- Turns by hand to lock a drone's lift-out tank down; one on each side.
- Datum: the axis of an upright 8 mm post, at the top of the deck it rises through. Friction washers and a screw on the post press down on the latch.
- The tank's end face is 12 mm from the axis. A pocket in it is 40 mm deep and reaches from 14 to 37 mm above the deck. It is open toward the tank's flank, and its inner wall is 11 mm inboard of the axis.
- The latch must clear the tank completely after a quarter turn.
- Worst case: the full tank tries to rise with 200 N, shared by both latches.
- Worked in gloves, sprayed with pesticide.
- 20,000 a year.

The pocket begins 14 mm above the deck, so the latch needs a foot as well as a nose. Moulding makes both in one piece, in glass-filled nylon for stiffness.

A 14 mm round foot stands 14.5 mm high on the deck. It puts the nose 0.5 mm above the pocket's floor, so it swings in freely. The bore is 8.3 mm for the 8 mm post.

The nose reaches 28 mm from the axis, 16 mm into the pocket. It is 20 mm wide and 3.5 mm thick, with a rib on top. At 100 N, 20 mm out, the section through the post sees 2 N m. The hub there is 5.8 mm high and leaves 8.7 mm beside the bore, which gives about 41 MPa.

On the other side a 22 mm tail carries an upright wing, 14.5 mm high, for a gloved thumb. Turned a quarter, the 20 mm wide body stands 2 mm clear of the tank.

CAD program (CadQuery, mm):

```python
"""Tank latch. Its nose swings into the tank's pocket.

The origin is on the post's axis at the nose's underside, 14.5 mm above the deck. The nose points to -x.
"""

from math import radians, tan
import cadquery as cq

BUSH_D = 8
FLOOR_Z = 440
EAR_T = 6
BEAM_H = 80
BEAM_TOP = FLOOR_Z + EAR_T + BEAM_H
BAY_FLANGE = 3
LATCH_HUB = 5.8
LATCH_TAIL = 22
LATCH_W = 20
LATCH_T = 3.5
GRIP_Z = (543, 566)
TANK_LATCH_NOSE = 28
TANK_PLAY = 0.5


def lean(height, angle):
    return abs(height) * tan(radians(angle))


def disc(d, start, end, taper):
    """A round boss of diameter d at its upper end, wider toward the start by the draft."""
    root = d / 2 + lean(end - start, taper)
    return cq.Workplane("XY", origin=(0, 0, start)).circle(root).extrude(end - start, taper=taper)


def rib(a, b, start, end, thick=2.2, taper=1):
    """An upright rib along x from a to b, of this thickness at its end."""
    return (
        cq.Workplane("XY", origin=((a + b) / 2, 0, start))
        .rect(b - a, thick + 2 * lean(end - start, taper))
        .extrude(end - start, taper=taper)
    )


TANK_LATCH_STAND = GRIP_Z[0] + TANK_PLAY - BEAM_TOP - BAY_FLANGE
nose = TANK_LATCH_NOSE
stand = TANK_LATCH_STAND

plate = cq.Sketch().rect(nose + LATCH_TAIL, LATCH_W).vertices().fillet(8)
post = cq.Workplane("XY", origin=(0, 0, -stand)).circle((BUSH_D + 6) / 2).extrude(stand, taper=-1)

latch = (
    cq.Workplane("XY", origin=((LATCH_TAIL - nose) / 2, 0, 0))
    .placeSketch(plate)
    .extrude(LATCH_T, taper=2)
    .union(disc(LATCH_W - 3, 1, LATCH_HUB, taper=2))
    .union(rib(9.5 - nose, LATCH_TAIL - 3, 1, LATCH_HUB - 0.3, 2.6))
    .union(rib(10, LATCH_TAIL - 1, 1, 18, 3))  # thumb wing
    .union(post)
    .cut(disc(BUSH_D + 0.3, -stand, LATCH_HUB, taper=0.6))
)

result = latch
```
